Four C19 outlets and four 16 A breakers face the rear of a rack power panel through this part. Sizes are from its centre, seen from outside.

- Room: 288 × 85 mm. Case supports behind it take M4 screws at x ±134.75, y ±34.5; two separately made parts carry them.
- Outlet bodies 37.5 × 29 at x ±39 and ±99.5, y 16.5, with M3 screws 22.5 either side.
- Breakers at the same x, y −19, with M3 screws 21 either side. A 16 mm boss, 5 right of each centre, stands 1.5 proud of the breaker's front.
- A stiff rail behind carries the outlets. It locates on two 3.2 mm pegs, 1.2 long, at x ±76, y 24.5, and ends at x ±126.5. A plug pushed at 150 N brings up to 130 N to one end.
- A user's M4 earth screw goes in the centre.
- Indoor use; 2,000 a year.

The rail does the bending work between the ends, so this part can be a flat sheet. It is 1.5 mm DC01 steel, which also brings the breakers' bosses flush with its face. From the rail's end to the screws is 8.25 mm. Spread over the full 84 mm height, 130 N gives 130 × 8.25 / 31.5 = 34 MPa. The stress is higher near the corner screws and is to be tested.

The plate is 287.5 × 84 mm. Its windows are 38 × 29.5 mm, 0.25 mm clear of the outlets all round, and 17.2 mm holes clear the bosses. At least 12 mm of sheet remains between a window and the boss hole below it.

Corner holes are 5 mm for M4, since two separate parts set the mating threads. Two 3.4 mm holes take the rail's pegs while it is spot welded. The centre hole is 5.4 mm, for a clinch nut. Turret punching makes all of this without a die, and the powder coat follows the welding.

The model, in CadQuery:

```python
"""Outlet plate."""

import cadquery as cq

W = 432
H = 85
T = 1.5
CLEAR_M3 = 3.4
LOOSE_M4 = 5
GAP = 0.5  # between the edges of two sheets
SCREW_X = W / 2 - 9
SEAM_X, SEAM, CORNER_R, PLATE_H = 72.5, 2, 3, H - 2 * GAP
PLATE_W = W / 2 + SEAM_X - SEAM / 2
SCREW_INSET, SCREW_RISE = W / 2 - SCREW_X, 69
WAYS = (-99.5, -39, 39, 99.5)
OUTLET_UP, BREAKER_UP = 16.5, -19
OUTLET_SCREWS = 45
OUTLET_HOLES = [(x + s * OUTLET_SCREWS / 2, OUTLET_UP) for x in WAYS for s in (-1, 1)]
OUTLET_WINDOW = (38, 29.5, 5)
PEGS = [(s * 76, OUTLET_UP + 8) for s in (-1, 1)]
BREAKER_SCREWS = 42
HANDLE_X = 5
BOSS_HOLE = 17.2
BREAKER_HOLES = [(x + s * BREAKER_SCREWS / 2, BREAKER_UP) for x in WAYS for s in (-1, 1)]
CLINCH_HOLE = 5.4


def rear_plate(width):
    return (
        cq.Workplane("XY")
        .rect(width, PLATE_H)
        .extrude(-T)
        .edges("|Z")
        .fillet(CORNER_R)
        .faces(">Z")
        .workplane(origin=(0, 0, 0))
        .rarray(width - 2 * SCREW_INSET, SCREW_RISE, 2, 2)
        .hole(LOOSE_M4)
    )


def outlet_windows(depth):
    width, height, corner_r = OUTLET_WINDOW
    return (
        cq.Workplane("XY")
        .pushPoints([(x, OUTLET_UP) for x in WAYS])
        .rect(width, height)
        .extrude(-depth)
        .edges("|Z")
        .fillet(corner_r)
    )


result = (
    rear_plate(PLATE_W)
    .cut(outlet_windows(T))
    .faces(">Z")
    .workplane(origin=(0, 0, 0))
    .tag("top")
    .pushPoints(OUTLET_HOLES + PEGS)
    .hole(CLEAR_M3)
    .workplaneFromTagged("top")
    .pushPoints([(x + HANDLE_X, BREAKER_UP) for x in WAYS])
    .hole(BOSS_HOLE)
    .workplaneFromTagged("top")
    .pushPoints(BREAKER_HOLES)
    .hole(CLEAR_M3)
    .workplaneFromTagged("top")
    .pushPoints([(0, 0)])
    .hole(CLINCH_HOLE)  # the user's earth screw, which holds nothing inside
)
```
